- The wiping surface under a small robot; it is dragged over dry shop floors and picks up dust.
- It clings to hook tape under a steel pad, 136 mm wide. The tape is flat for 61 mm along the direction of travel, then turns up by 30° for 12.4 mm at both ends.
- The tape's face is 3 mm above the floor.
- Floor strips up to 5 mm high must slide under it in both directions. The pad can lift.
- It presses on the floor with the pad's own weight only.
- Swivelling casters on both sides leave a passage 138 mm wide.
- Shop staff peel it off by hand, wash it and put it back.
- 1,000 a year for new machines, plus spares.

A cloth that is peeled off, washed and pressed on again should have no hem, pocket or fastener. Felt grips hook tape directly and can be die-cut from sheet.

It is 3 mm thick, which fills the gap between tape and floor. The width of 136 mm matches the pad and leaves 1 mm to the casters on each side.

It is cut about 93 mm long in the direction of travel. The middle lies flat, and 15.5 mm at each end is pressed up along the pad's ramps. That brings the lower edge at each end nearly 8 mm above the floor, so a 5 mm strip meets a slope and lifts the pad. The ends also reach about 2 mm past the steel, so cloth and not a metal edge meets the strip. The corners are rounded to 5 mm.

The part in build123d (millimetres):

```python
"""Mop cloth."""

import math
from build123d import *

SHEET_T = 1.5
RAMP = 30
MOP_W, MOP_FRONT, MOP_REAR, CLOTH_T, HOOK_T = 136, 5, -55, 3, 1  # it passes between the rear casters however they stand
CLOTH_RAMP_L = 15.5


def tan(degrees):
    return math.tan(math.radians(degrees))


def polar(r, degrees):
    return r * math.cos(math.radians(degrees)), r * math.sin(math.radians(degrees))


def folded(plane, path, t, width):
    """Sheet of thickness t, bent along the path of its middle with an inside radius of t, and drawn out over width."""
    points = [Vector(*p) for p in path]
    normals = [Vector(a.Y - b.Y, b.X - a.X).normalized() for a, b in zip(points, points[1:])]
    shifts = [normals[0], *((a + b) / (1 + a.dot(b)) for a, b in zip(normals, normals[1:])), normals[-1]]
    with BuildPart() as sheet:
        with BuildSketch(plane) as section:
            with BuildLine():
                Polyline(*[p + n * t / 2 for p, n in zip(points, shifts)], *[p - n * t / 2 for p, n in zip(points[::-1], shifts[::-1])], close=True)
            make_face()
            for corner, shift, before, after in zip(points[1:-1], shifts[1:-1], normals, normals[1:]):
                inward = math.copysign(t / 2, before.cross(after).Z)
                fillet(section.vertices().sort_by_distance(corner + shift * inward)[0], t)
                fillet(section.vertices().sort_by_distance(corner - shift * inward)[0], 2 * t)
        extrude(amount=width, dir=plane.z_dir)
    return sheet.part


MOP_PLATE_Z = CLOTH_T + HOOK_T + SHEET_T / 2
z = CLOTH_T / 2
t = CLOTH_T
ramp_l = CLOTH_RAMP_L

grow, (dy, dz) = (MOP_PLATE_Z - z) * tan(RAMP / 2), polar(ramp_l, RAMP)
front, rear = MOP_FRONT + grow, MOP_REAR - grow
with BuildPart() as layer:
    add(folded(Plane.YZ.offset(-MOP_W / 2), [(front + dy, z + dz), (front, z), (rear, z), (rear - dy, z + dz)], t, MOP_W))
    fillet(layer.edges().filter_by(GeomType.LINE).sort_by(SortBy.LENGTH)[:4], 5)

result = layer.part
```
